The tail of our quadcopter has an opening for the battery, and you are to close it. Heights are from the ground, depths from the tail's face, mm.

The opening's sill is at 12.5, 40.8 wide there, its sides spreading 3° upward; behind each side is a jamb edge 3.3 deep, up to height 34. The top edge is at 59.3, 34.4 wide, and belongs to another shell. The tail's face leans 1° outward up to 48.5; at 54.5 it steps back by 0.7 and from there leans back by 10°, so that the top edge lies 1.5 behind the face. A plate with its underside at 42 starts 6.7 inside, at 15 either side of the middle.

The battery plug, 10.2 wide, in the middle and at heights 46.3 to 51.5, stands out 5 beyond the tail's face. So do the heels of the folding arms, at heights 44 to 48, around 30 from the middle. Stay within 15 of the face.

Owners pull it off with a fingertip, at a notch under its lower edge, with 10 to 20 N and no tool. It has to stay on in flight and in a dropped parcel, and it lives in the sun. We build 10,000 a year.

A dome 10 mm deep covers the plug with room to spare. It is injection moulded in ASA, 1.3 mm thick, because the snaps come free with the mould and the colour lasts in the sun.

Two snap arms, a little below half height, catch behind the jambs. They are 10 mm wide, 1.05 mm thick and about 9.5 mm long, and bend 0.6 mm: 1.5 x 1.05 x 0.6 / 9.5² = 1 % strain, which is safe for repeated use. The barbs' backs slope at 50°, so a firm pull releases them; the force, estimated at 20 N straight out, is still to be tested. A finger at the lower edge, though, tips the door about its rim at height 54, and the snaps then let go at 20 x (54 - 29) / (54 - 11) = 12 N, within the 10 to 20 N you ask. Arms 0.95 mm thick would let go at 12 x (0.95 / 1.05)³ = 9 N there, about 1 N less than the least you ask.

Snaps alone would let the door ride up. Two lugs reach 10.5 mm inward and lie under the plate to stop that. A hood reaches 6 mm inward, about 4.5 mm past the top edge, and covers the gap there. Above the hood the dome is hollowed out from the rim's side, which leaves the hood 1 mm and the skin 1.3 mm thick; solid, it would be up to 3.5 mm thick there and show sink marks outside. Only toward the hood's ends do the two run together, about 2.4 mm thick; the first mouldings are to be looked at for a faint mark there. Notches in both flanks let the arms' heels swing through. The mould forms the barbs through small windows in the dome, so it needs no side cores.

The model, in build123d:

```python
"""Battery door. z is the height from the ground; the tail's face is at y = 87.5, and +y points outward.

The door is drawn upright; fitted, it leans 1 degree with the tail's face.
"""

import functools
import math
from build123d import *

BELLY_Z = 10
LOWER_PLATE_Z = 42
PLATE_T, WASHER_T, ARM_T = 1.5, 0.5, 4
PLATE_GAP = ARM_T + 2 * WASHER_T
GAP_Z = LOWER_PLATE_Z + PLATE_T
PARTING_Z = GAP_Z + PLATE_GAP  # where the two shells meet
WALL, DRAFT = 1.3, 1
SHUT_OFF = 3
SHUT_SLOPE = math.tan(math.radians(SHUT_OFF))
TAIL_Y = 87.5
DOOR_RIM = [(0, 61.5), (16, 60), (28, 54.5), (34.2, 46), (35.5, 36.5), (34.6, 25), (31, 15.5), (20, 11), (0, 10.5)]  # the rim from top to bottom, as (distance from the middle, height)
DOOR_MID = 36.5
DOOR_DOME = [(0, 1), (1.6, 0.982), (3.4, 0.925), (5.6, 0.8), (7.8, 0.61), (9.2, 0.4), (10, 0.16)]
OVAL_W, OVAL_H, OVAL_Z, OVAL_RISE = 42, 21, 49.5, 0.6
BAY_HALF = 20.4
BAY_SILL = BELLY_Z + 2.5
BAY_TOP = 10.8
BAY_TOP_HALF = 17.2
HOOK_Z = 29
HOOK_W = 10
BARB_W = 8.6
HOOK_T = 1.05
HOOK_PLAY = 0.1
HOOK_CATCH = 0.6
JAMB = 3.3
DOOR_RIB_X, DOOR_RIB_H, HOOD_REACH, LUG_X, LUG_REACH = 9, 2.5, 6, 15, 10.5


def span(xs, ys, zs):
    """A box between these limits."""
    return Solid.make_box(abs(xs[1] - xs[0]), abs(ys[1] - ys[0]), abs(zs[1] - zs[0]), Plane((min(xs), min(ys), min(zs))))


def tapered(xs, ys, z0, z1, draft=DRAFT):
    """A block with these limits at z0 that narrows toward z1 by its draft (or widens, if that is negative)."""
    def ring(z, d):
        return Wire.make_polygon([(min(xs) + d, min(ys) + d, z), (max(xs) - d, min(ys) + d, z), (max(xs) - d, max(ys) - d, z), (min(xs) + d, max(ys) - d, z)])
    return Solid.make_loft([ring(z0, 0), ring(z1, abs(z1 - z0) * math.tan(math.radians(draft)))], ruled=True)


def both_sides(half):
    """The +x half of a list of (x, ...), followed by its mirror image in reverse."""
    return half + [(-p[0], *p[1:]) for p in reversed(half) if p[0]]


def door_dome(depth):
    """The door's dome, depth under its skin."""
    wires = []
    for k, (height, size) in enumerate(DOOR_DOME):
        (h0, s0), (h1, s1) = DOOR_DOME[max(k - 1, 0)], DOOR_DOME[min(k + 1, len(DOOR_DOME) - 1)]
        lean = math.atan2((s0 - s1) * 30, h1 - h0)
        y, shrink = TAIL_Y + height - depth * math.sin(lean), depth * math.cos(lean)
        pts = [Vector(x * size, y, DOOR_MID + (z - DOOR_MID) * size) for x, z in both_sides(DOOR_RIM)]
        pts = [p - (p - Vector(0, y, DOOR_MID)).normalized() * shrink for p in pts]
        wires.append(Wire([Edge.make_spline(pts, periodic=True, parameters=list(range(len(pts) + 1)))]))
    return Solid.make_loft(wires)


def door_rib(xs, zs, end, draft=0.5):
    """A rib with these limits at its end, that thickens toward the dome and runs on through it."""
    return tapered(xs, (-zs[0], -zs[1]), end, TAIL_Y + 13, -draft).moved(Rot(-90, 0, 0))


def at_hooks(shape):
    """A shape drawn beside x = 0, on both snap arms' outer faces, which lean as the opening's sides do."""
    x = BAY_HALF + (HOOK_Z - BAY_SILL) * SHUT_SLOPE - HOOK_PLAY
    return [Pos(x, 0, HOOK_Z) * Rot(0, SHUT_OFF, 0) * shape, Pos(-x, 0, HOOK_Z) * Rot(0, 180 - SHUT_OFF, 0) * shape]


def door_windows():
    """Windows through which the mould forms the barbs; their three free sides lean."""
    end, half = TAIL_Y - JAMB - 0.6, BARB_W / 2 + 0.2
    return at_hooks(door_rib((-1, 1.25), (-half, half), end, SHUT_OFF) & door_rib((0, 4), (-HOOK_W, HOOK_W), end))


@functools.cache
def door_forms():
    sill, lintel, plate, catch = BAY_SILL + 0.1, PARTING_Z + BAY_TOP - 0.3, LOWER_PLATE_Z - 0.4, TAIL_Y - JAMB
    arms = at_hooks(door_rib((-HOOK_T, 0), (-HOOK_W / 2, HOOK_W / 2), catch - 2.6))
    lugs = [door_rib((x - 0.5, x + 0.5), (plate - DOOR_RIB_H, plate), TAIL_Y - LUG_REACH) for x in (-LUG_X, LUG_X)]  # under the lower plate, they keep the door from rising
    ribs, hood = [(x - 0.5, x + 0.5) for x in (-DOOR_RIB_X, DOOR_RIB_X)], (0.9 - BAY_TOP_HALF, BAY_TOP_HALF - 0.9)  # the hood covers the gap to the leaning tail
    tabs = [door_rib(xs, (sill, sill + DOOR_RIB_H), TAIL_Y - 2) for xs in ribs] + [door_rib(hood, (lintel - 1, lintel), TAIL_Y - HOOD_REACH)]
    roots = [door_rib(xs, (0, sill + DOOR_RIB_H), TAIL_Y - 2) for xs in ribs] + [door_rib(hood, (lintel - 1, lintel), TAIL_Y - HOOD_REACH)]  # the dome stays hollow above the hood, against sink marks
    with BuildPart() as barb:  # its 50 degree back bears on the jamb without play, and lets go at a straight pull estimated at 20 N
        with BuildSketch(Plane.XY.offset(-BARB_W / 2)):
            tip = HOOK_PLAY + HOOK_CATCH
            Polygon(*[(x, catch + y) for x, y in ((-0.5, -2.5), (0, -2.5), (tip, -0.8), (tip, -0.5), (0, 0.08), (-0.5, 0.08))], align=None)
        extrude(amount=BARB_W)
    with BuildPart() as outer:
        add(door_dome(0))
        with BuildSketch(Plane.XZ.offset(-TAIL_Y - 1), mode=Mode.PRIVATE) as oval:
            with Locations((0, OVAL_Z)):
                Ellipse(OVAL_W / 2, OVAL_H / 2)
        add(extrude(oval.sketch, amount=-20, mode=Mode.PRIVATE) & door_dome(0).moved(Pos(0, OVAL_RISE, 0)))
        add([rib & span((-40, 40), (70, TAIL_Y + 0.5), (0, 70)) for rib in arms + lugs + tabs])  # snap arms, lugs and locating tabs
        add(at_hooks(barb.part))
    with BuildPart() as room:
        add(door_dome(WALL))
        add(arms + lugs + roots, mode=Mode.SUBTRACT)
        add([tapered((s * (OVAL_W / 2 + 0.5), s * 40), (-GAP_Z + 0.1, -PARTING_Z - 0.1), TAIL_Y - 1, TAIL_Y + DOOR_DOME[-1][0], DRAFT).moved(Rot(-90, 0, 0)) for s in (-1, 1)])  # the rear arms' heels swing through
    return outer.part, room.part


outer, room = door_forms()
with BuildPart() as door:
    add(outer)
    add(room, mode=Mode.SUBTRACT)
    add([w & span((-40, 40), (TAIL_Y, 110), (0, 70)) for w in door_windows()], mode=Mode.SUBTRACT)

result = door.part
```
